- Design one mount that carries any of eight optics in a spectrophotometer: mirrors, a grating and a beam splitter. 24,000 are needed a year.
- Optics: 28 x 28 mm, up to 6 mm thick and 12 g, bonded at the back. The splitter is 2 mm thick and also passes light backward.
- Datum: z from the seat, x forward from the face of a 6 mm optic. All backs lie at x -6. The beam's centre is at z 26.
- Each seat has two M3 threads at x 8.5, y ±6. It gives support at (14.5, 0) and (2.5, ±12).
- Two seats are turntables of 34 mm diameter, centred on x 0. The others are narrow V-shaped ribs.
- At alignment, height, tilt, roll and turn must be adjustable, and focus by 1.5 mm each way. Then everything is locked.
- A foam ceiling lies at z 47. Stray light must be absorbed.

All eight places share one seat pattern, so one section serves them all. At 24,000 a year, 30 mm each, that is 720 m of profile, enough to pay for an extrusion die. Each piece is sawn off, then milled, drilled, tapped and anodised black.

The section is an L with a 4 mm foot and a 4 mm back. A ledge 2 mm deep sets the optic's height while the adhesive cures. It carries the whole edge of the thin splitter. A 22 mm eye in the back lets the splitter's light through and leaves 3 mm of bonding face beside it.

Three tapped holes take M3 jack screws, which hold the foot about 1 mm off the seat and set height, tilt and roll. One turn of the front jack tilts the optic by 0.5 mm in 12 mm, or 2.4°. All three land on the 34 mm turntable.

Two slots, 6.6 x 3.6 mm, give an M3 screw 1.8 mm each way for focus. Moved in opposite directions, they allow turn. The same two screws lock the mount.

The part in CadQuery (millimetres):

```python
"""Optic mount. The optic stands on a ledge. Three jack screws set height, tilt and roll, the slots focus and turn, and two screws lock it.
Here z starts at the underside of the foot, 1 mm above the seat, so the beam's centre is at z 25."""

import cadquery as cq

PAD = 104
BEAM = 130

OPTIC = 28
OPTIC_T = 6
MOUNT_W, MOUNT_T, MOUNT_H, MOUNT_TOE, MOUNT_EYE, MOUNT_HOLES, MOUNT_SLOT = 30, 4, 41, 18, 22, [(8.5, -6), (8.5, 6)], (6.6, 3.6)
MOUNT_Z = PAD + 1
MOUNT_LEDGE = 2
JACKS = [(2.5, -12), (14.5, 0), (2.5, 12)]

LEDGE_TOP = BEAM - OPTIC / 2 - MOUNT_Z
MOUNT_SECTION = [(-OPTIC_T - MOUNT_T, 0), (MOUNT_TOE, 0), (MOUNT_TOE, MOUNT_T), (MOUNT_LEDGE - OPTIC_T, MOUNT_T), (MOUNT_LEDGE - OPTIC_T, LEDGE_TOP), (-OPTIC_T, LEDGE_TOP),
                 (-OPTIC_T, MOUNT_H), (-OPTIC_T - MOUNT_T, MOUNT_H)]

eye = cq.Workplane("YZ", origin=(-OPTIC_T, 0, BEAM - MOUNT_Z)).circle(MOUNT_EYE / 2).extrude(-MOUNT_T)
jacks = cq.Workplane("XY").pushPoints(JACKS).circle(3 / 2).extrude(MOUNT_T)
slots = cq.Workplane("XY").pushPoints(MOUNT_HOLES).slot2D(*MOUNT_SLOT).extrude(MOUNT_T)

result = (
    cq.Workplane("XZ")
    .polyline(MOUNT_SECTION)
    .close()
    .extrude(MOUNT_W / 2, both=True)
    .cut(eye)
    .cut(jacks)
    .cut(slots)
)
```
